- Reaches out from the nose of a trailer frame. Carries a front marker lamp and the front end of a fender.
- Datum: front of the rail (x = 0, x runs back), trailer centre line (y = 0), lamp axis (z = 0).
- Inner end: the rail's web, a steel face at y = 553. The cable comes through it at x = 85, z = 0.
- Front lamp: 2 in round, facing forward at y = 985, in a grommet for a 59 mm hole; its lip is 75 across.
- Outer end, y = 1,075: a separate small plate closes it and holds a side lamp centred at x = 65, 25 deep.
- Fender top at z = −90, with two M12 bolts at x = 52 and 92, y = 1,000. Spacers can fill a gap.
- Load: a person's foot on the fender, 1 kN.
- Room: x = 0 to 150, and below z = 65 out to y = 625, where the rail's top flange overhangs. Left and right, 600 a year.

The lamps need a flat face, room behind it and a sheltered way for the cable. A channel open to the rear gives all three, and a fitter can still reach the lamps' backs.

I bend it from 4 mm S355: 120 high, 90 deep, 522 long, with its face at x = 20. Between the 8 mm bend radii 96 mm stays flat, enough for the 75 lip. The cable enters inside the channel. Strength suffices, though not by the plain sum alone: 1 kN at 447 from the web gives about 9 MPa in bending. The bolts pull 86 behind the open channel's shear centre, and that twist adds up to about 55 MPa. The lower flange works hardest: the bolts bend it at a mean 50 from the middle of the face plate, which over some 140 mm of its length makes about 135 MPa, against a yield of 355. So the plate stays 4 mm thick.

The fender's two bolts pass the lower flange in 13.5 holes, and 30 mm spacers bridge the gap. The same holes are in the upper flange, so the arm turned over fits the other side and one part does for both. It is laser-cut, bent twice, welded to the web and painted.

The model, in CadQuery:

```python
"""Lamp arm."""

import cadquery as cq

LIGHT = 4
PLATE = 6
THICK = 10
FLANGE_T = 15
BEND_R = {LIGHT: 8, PLATE: 20, THICK: 25, FLANGE_T: 45}
CLEAR = {8: 9, 12: 13.5, 16: 17.5, 20: 22, 24: 26}
RAIL_Y = 550
WEB_OUT = RAIL_Y + PLATE / 2
ARM_X = 20
ARM_END = 1075
ARM_H = 120
ARM_DEPTH = 90
ARM_LAMP_Y = 985
MARKER_D = 59
FENDER_Y = 1000
SPINE_BOLTS = (-20, 20)
ARM_BOLT_X = 72

length = ARM_END - WEB_OUT

inside = (
    cq.Workplane("XY", origin=(ARM_X + LIGHT, WEB_OUT, 0))
    .box(ARM_DEPTH, length, ARM_H - 2 * LIGHT, centered=(False, False, True))
    .edges("|Y and <X")
    .fillet(BEND_R[LIGHT])
)
marker_hole = (
    cq.Workplane("YZ", origin=(ARM_X, ARM_LAMP_Y, 0))
    .circle(MARKER_D / 2)
    .extrude(LIGHT)
)
bolt_holes = (
    cq.Workplane("XY", origin=(ARM_BOLT_X, FENDER_Y, 0))
    .pushPoints([(x, 0) for x in SPINE_BOLTS])
    .circle(CLEAR[12] / 2)
    .extrude(ARM_H, both=True)
)

arm = (
    cq.Workplane("XY", origin=(ARM_X, WEB_OUT, 0))
    .box(ARM_DEPTH, length, ARM_H, centered=(False, False, True))
    .edges("|Y and <X")
    .fillet(BEND_R[LIGHT] + LIGHT)
    .cut(inside)
    .cut(marker_hole)
    .cut(bolt_holes)
)

result = arm
```
